Hair creeps along a brush roller to its ends and winds into the bearings. Something must fill the gap there.

Requirements, measured along the axis from the roller's end flange:
- The flange is 26 mm across and turns at 1,200 rpm. The part is glued to it and turns with it.
- At one end the fixed face is 2.3 mm away, and a 5.2 mm round shaft passes through.
- At the other the end wall is 2.5 mm away, with a 17.2 mm hole filled by a bearing nose that stands 0.2 mm further back. A 7 mm square shaft passes, 9.1 mm over its rounded corners.
- One piece must suit both ends and add no noticeable drag.
- Dust, hair and some damp.
- Two per machine, 100,000 a year.

Felt catches hair in its fibres and does no harm if it brushes the fixed face, so a flat ring cut from sheet is enough.

Thickness is the main choice. At 2 mm it leaves 0.3 mm at the tighter end and 0.5 mm at the other. Hair meets a narrow slot, but the motor does not drive a rubbing seal.

The bore is 10.5 mm, which clears the square shaft's corners by 0.7 mm and goes over the round shaft too. The round shaft leaves 2.65 mm all round, so a sleeve must centre the ring there while it is glued on. The outside is 22 mm: it stays 2 mm inside the flange's edge and covers the joint round the 17.2 mm hole by 2.4 mm. Hair is only about 0.05 to 0.1 mm thick, so any hair that the fibres do not catch may still pass the slot.

The part in OpenSCAD (millimetres):

```openscad
// Felt ring.

$fn = 96;

eps = 0.01;

FELT = [22, 10.5, 2];  // outer diameter, inner diameter, thickness

difference() {
    cylinder(d = FELT[0], h = FELT[2]);
    translate([0, 0, -eps])
        cylinder(d = FELT[1], h = FELT[2] + 2 * eps);
}
```
